- A vertical generator's thrust bearing runs in an oil bath, and the shaft passes down through the bath's floor. This part keeps the oil away from the shaft, above the windings.
- It must work 8,000 hours a year for 25 years without upkeep.
- Heights from the stator frame's top: floor 45 to 85, oil at rest 255.
- Inside: the shaft, 180 across, turning at 600 r/min. The bracket is lowered over it in the station, with the collar's key already in the shaft; the key's corners stand 96 from the axis.
- Outside: the bearing collar's skirt turns round it, 250 bore, from height 207 upward. The collar closes the skirt at height 305 and rises 4 when the rotor is jacked. Under it turn an insulating shim, 246 bore, at 205 to 207, and the mirror disc, 260 bore, at 172 to 205.
- A splash ring, 236 outside and 4 thick, sits round it at height 275.
- The floor's bore is made to suit it and must stay oil-tight.
- Yearly need: 50.

A lip seal on the 180 shaft would rub at π·0.18·10 = 5.7 m/s, and a worn one would drip on the windings. A fixed pipe that stands higher than the oil has nothing to wear. Its rim is at 295, which is 40 above the oil at rest and 10 below the collar.

The diameter has to fit between two turning parts. At 219.1 outside and 6.3 wall the bore is 206.5. That leaves 13.25 a side to the shaft and 7.25 to the key's corners, enough to lower the bracket over them, and 15.45 a side to the skirt and 13.45 to the shim.

The foot stops at 53, 8 above the floor's underside. The step so formed takes a second weld from below, besides the one on top, and nothing hangs under the floor.

Oil only 170 deep presses on the wall, so strength decides nothing. S235 pipe welds readily to the floor. A round 220 by 6 would fit as well, but it is no stock size and couldn't be sawn from pipe. 219.1 by 6.3 is stock, and two saw cuts, 242 apart, make the part. The designers of floor and splash ring are asked to draw both bores 219.2; the shop cuts them to the pipe it has, whose diameter may be 1% off.

CAD program (CadQuery, mm):

```python
"""Standpipe. Its foot lies on z = 0, which is 53 above the stator frame's top."""

import cadquery as cq

OIL_LEVEL = 255
FLOOR_Z = 45
STANDPIPE_D, STANDPIPE_T, STANDPIPE_TOP = 219.1, 6.3, OIL_LEVEL + 40  # stock pipe, sawn to length
STANDPIPE_Z = FLOOR_Z + 8  # set back in the floor's bore for a second fillet from below

outer = STANDPIPE_D / 2
inner = STANDPIPE_D / 2 - STANDPIPE_T
high = STANDPIPE_TOP - STANDPIPE_Z

result = cq.Workplane("XY").circle(outer).circle(inner).extrude(high)
```
